If a robot's shoulder runs past its travel at full speed, a pad on the moving stop block must soften the blow against a fixed lug. There is one pad for each direction: 600 a year.

Positions are radii from the shoulder axis.

- Block: a flat flank from 115 to 159 mm, 38 mm high, to which the pad is fixed
- Lug: a flat face from 114 to 159 mm, which overlaps the upper 34 mm of the flank
- At first contact the two faces are 11° apart, and both point to the axis
- Energy: about 240 J from the arm and up to 80 J from its motor's rotor, in one blow, after which the pad is renewed
- Grease and oil may reach it

Both faces point to the axis, so the pad is an 11° wedge and meets the lug with its whole face. It is 22.5 mm thick at its inner end and 30 mm at its outer end.

It runs from radius 117 to 157, 2 mm short of the flank at each end, and is 34 mm high to match the lug. That gives 36 cm³, or 320 / 36 = 8.9 J per cm³. The rubber must be hard to take this, so it is NBR of 90 Shore A, which also stands grease. Under the arm's 240 J I expect it to yield about half its thickness and to reach some 50 kN. The rotor's share comes on top, so a drop test at 320 J must settle both.

At 600 a year the wedges are sawn from extruded strip, which needs no mould, and bonded to the block.

The part in FreeCAD (millimetres):

```python
"""Shoulder buffer pad."""

import math

import FreeCAD as App
import Part
from FreeCAD import Vector

inner, outer, spread = 117, 157, 5.5  # inner and outer radius, and half of the spread
pad_height = 34


def wedge(inner, outer, spread):
    """Its flanks point to the origin."""
    half = [(x, x * math.tan(math.radians(spread))) for x in (inner, outer)]
    points = [Vector(x, y, 0) for x, y in half] + [Vector(x, -y, 0) for x, y in half[::-1]]
    return Part.Face(Part.makePolygon(points + points[:1]))


pad = wedge(inner, outer, spread).extrude(Vector(0, 0, pad_height))

result = pad
Part.show(result)
```
